This is one of the two long members of a mobile robot's frame, and the same piece serves left and right; 40 are needed a year. Take x from midway between the axles and z from the rail's underside. Cross members meet its inner face with M4 threads at z = 16 and 29, at x = −245, −108, 122, 168, 226 and 248. A deck lies on top at z = 35, with screws at x = −230, −70, 70 and 180 (M4) and −155 (M5). The rear axle beam hangs below by M5 screws at x = −223 and −171. Under x = 197 the front beam, 65 mm wide with its top at z = 0, must be stopped just past 3° of rocking; its pivot is at z = 19, 82 mm sideways from the rail's middle. Cable clips need M4 threads at x = −30 and −88, z = 18, and a 5 mm indicator sits at x = 150, z = 14. The rail carries up to 294 N between the axles, 394 mm apart.

Nearly every joint is a screw into a face or an edge, so a solid flat bar suits better than a folded channel with added nuts. I use 10 x 35 mm 6061, sawn to 503 mm. Its height fills the space from beam to deck, and its thickness leaves 2.5 mm each side of an M5 thread in the edge.

Load hardly matters. At midspan 294 × 394 / 4 = 29,000 N mm, and even through a pair of side holes that gives under 20 MPa.

The rail is also the rocker's stop. At 3° the beam rises 4.5 mm under the rail's outer edge, so I mill a relief 4.7 mm deep and the beam touches at about 3.1°. The relief is 70 mm long, 2.5 mm more than the beam at each end.

The side holes go right through, so one part fits both sides; the indicator and clip holes each go unused on one of them. Black anodising finishes it without filling the threads.

The model, in OpenSCAD:

```openscad
// Upper rail.

$fn = 96;
eps = 0.01;

PITCH = [[3, 0.5], [4, 0.7], [5, 0.8], [6, 1.0]];
CLEAR = [[3, 3.4], [4, 4.5], [5, 5.5], [6, 6.6]];
DRILL_POINT = 140;
SIDES = [-1, 1];
AXLE_X = 197;
BEAM_T = 12;
BEAM_Z = 76;
BEAM_SCREW_X = 26;
RAIL_T = 10;
RAIL_H = 35;
RAIL_X0 = -250;
RAIL_X1 = 253;
RAIL_Z = BEAM_Z + BEAM_T;
RAIL_RELIEF = 4.7;  // the rocker's stop
RAIL_RELIEF_L = 70;
BAR_T = 10;
BAR_SCREW_Z = [104, 117];
YOKE_L = 68;
YOKE_BAR_X = [for (s = SIDES) AXLE_X + s * (YOKE_L - BAR_T) / 2];
NOSE_BAR_X = 248;
TAIL_BAR_X = -245;
BULKHEAD_X = [-108, 122];
CLIP_SCREW = 10.5;
RAIL_CLIP_X = [-30, -88];
RAIL_CLIP_Z = 95.5;  // the clipped cable's height above the floor; the clip's screw is CLIP_SCREW higher
PILOT_LAMP_AT = [150, 102];
PILOT_LAMP_D = 5;
DECK_SCREW_X = [-230, -70, 70, 180];
UPRIGHT_X = -197;
UPRIGHT = 40;
BOX_FRONT = UPRIGHT_X + UPRIGHT / 2;
BRACKET_HOLE_AT = 22;
BRACKET_FOOT_X = BOX_FRONT + BRACKET_HOLE_AT;

// A hole across the rail's thickness.
module cross_hole(d, x, z) {
    translate([x, 0, z])
        rotate([90, 0, 0])
            cylinder(d = d, h = RAIL_T + 2 * eps, center = true);
}

// A blind tapped hole, up from the origin; it is drilled at least three pitches deeper than its thread, in whole millimetres.
module tapped(m, length) {
    pitch = lookup(m, PITCH);
    r = (m - pitch) / 2;
    depth = length + ceil(3 * pitch);
    rotate_extrude()
        polygon([
            [0, -eps],
            [m / 2, -eps],
            [m / 2, length],
            [r, length],
            [r, depth],
            [0, depth + r / tan(DRILL_POINT / 2)]
        ]);
}

module rail_holes() {
    for (x = concat([TAIL_BAR_X], BULKHEAD_X, YOKE_BAR_X, [NOSE_BAR_X]), z = BAR_SCREW_Z)
        cross_hole(lookup(4, CLEAR), x, z - RAIL_Z);

    cross_hole(PILOT_LAMP_D, PILOT_LAMP_AT[0], PILOT_LAMP_AT[1] - RAIL_Z);

    // M4, tapped through
    for (x = RAIL_CLIP_X)
        cross_hole(4, x, RAIL_CLIP_Z + CLIP_SCREW - RAIL_Z);

    for (x = DECK_SCREW_X)
        translate([x, 0, RAIL_H]) rotate([180, 0, 0]) tapped(4, 11);

    translate([BRACKET_FOOT_X, 0, RAIL_H]) rotate([180, 0, 0]) tapped(5, 10);

    for (s = SIDES)
        translate([-AXLE_X + s * BEAM_SCREW_X, 0, 0]) tapped(5, 10);
}

module rail() {
    difference() {
        translate([RAIL_X0, -RAIL_T / 2, 0])
            cube([RAIL_X1 - RAIL_X0, RAIL_T, RAIL_H]);
        translate([AXLE_X - RAIL_RELIEF_L / 2, -RAIL_T / 2 - eps, -eps])
            cube([RAIL_RELIEF_L, RAIL_T + 2 * eps, RAIL_RELIEF + eps]);
        rail_holes();
    }
}

rail();
```
